On each side of an indoor delivery robot, a rocker swings in a forked aluminium pedestal. A shock absorber above the rocker's front arm catches the body in hard braking. This part holds it there.

- Datum: the pedestal's front face, its middle plane and its flat top.
- The pedestal's top is 66 wide and 40 long, split by a 34 mm slot. It has four M6 threads, 8 and 32 behind the front face, 25 to each side of the middle.
- Shock absorber: axis upright, 86 in front of the face. Its body is threaded M20 x 1.5 over most of its length and has a lock nut, 26 across flats. Its height must be adjustable.
- A spring, 28 across, surrounds the body and pushes up against this part at the level of the pedestal's top.
- Greatest load: 130 N from the spring and 200 N from the oil, both upward.
- Indoors, dry. 400 a year.

The load is 330 N, acting upward 94 mm in front of the nearer screws. That is 31 N m. A flat plate does the job, so I laser it from S235 and zinc plate it.

At the front screw line the 66 mm width loses two 6.6 mm holes, leaving 52.8. At 6 mm thick the stress is 98 MPa. At 4 mm it would be 220 MPa, almost at yield. The 6 mm also gives the fine M20 thread four turns, and the lock nut takes up its play. The thread is drilled and tapped in a jig after cutting, and sets the shock absorber's height without shims.

The plate covers the pedestal's full width, so its four screws also tie the two cheeks together. From there it tapers to a nose 40 wide with R15 corners, which leaves 10 mm of steel in front of the thread. The underside stays flat as the spring's upper seat.

The part in FreeCAD (millimetres):

```python
"""Shock plate. Ties a pedestal's cheeks together, and holds the shock absorber over the rocker's front arm.

The pedestal's front face is at x = -104, its middle plane at y = 0 and its top at z = 0; the front lies toward -x.
"""

import FreeCAD as App
import Part
from FreeCAD import Vector

WELL = 104
PIVOT_X = -90
PEDESTAL = (40, 66, 150)
CHEEKS = (-25, 25)
PEDESTAL_BACK = PEDESTAL[0] - WELL
SHOCK_X, SHOCK_PLATE_T, SHOCK_NOSE, SHOCK_SCREW_X = PIVOT_X - 100, 6, 20, (-96, -72)
SHOCK_SCREWS = [(x, y) for x in SHOCK_SCREW_X for y in CHEEKS]
SHOCK_D = 20
CLEAR = {3: 3.4, 4: 4.5, 5: 5.5, 6: 6.6, 8: 9}


def holes(d, points):
    """Cylinders that cut round holes through the plate, centred on the points."""
    return [Part.makeCylinder(d / 2, 3 * SHOCK_PLATE_T, Vector(x, y, -SHOCK_PLATE_T)) for x, y in points]


def upright_edges(shape, x):
    """The plate's vertical edges at x."""
    return [
        e
        for e in shape.Edges
        if abs(e.CenterOfMass.x - x) < 1e-3 and abs(e.CenterOfMass.z - SHOCK_PLATE_T / 2) < 1e-3
    ]


half = [(PEDESTAL_BACK, PEDESTAL[1] / 2), (-WELL, PEDESTAL[1] / 2), (SHOCK_X - SHOCK_NOSE, SHOCK_NOSE)]
outline = [Vector(x, y, 0) for x, y in half + [(x, -y) for x, y in half[::-1]]]
plate = Part.Face(Part.makePolygon(outline + outline[:1])).extrude(Vector(0, 0, SHOCK_PLATE_T))
plate = plate.makeFillet(15, upright_edges(plate, SHOCK_X - SHOCK_NOSE))
plate = plate.makeFillet(4, upright_edges(plate, PEDESTAL_BACK))
plate = plate.cut(holes(CLEAR[6], SHOCK_SCREWS))
plate = plate.cut(holes(SHOCK_D, [(SHOCK_X, 0)]))  # M20 x 1.5

result = plate
Part.show(result)
```
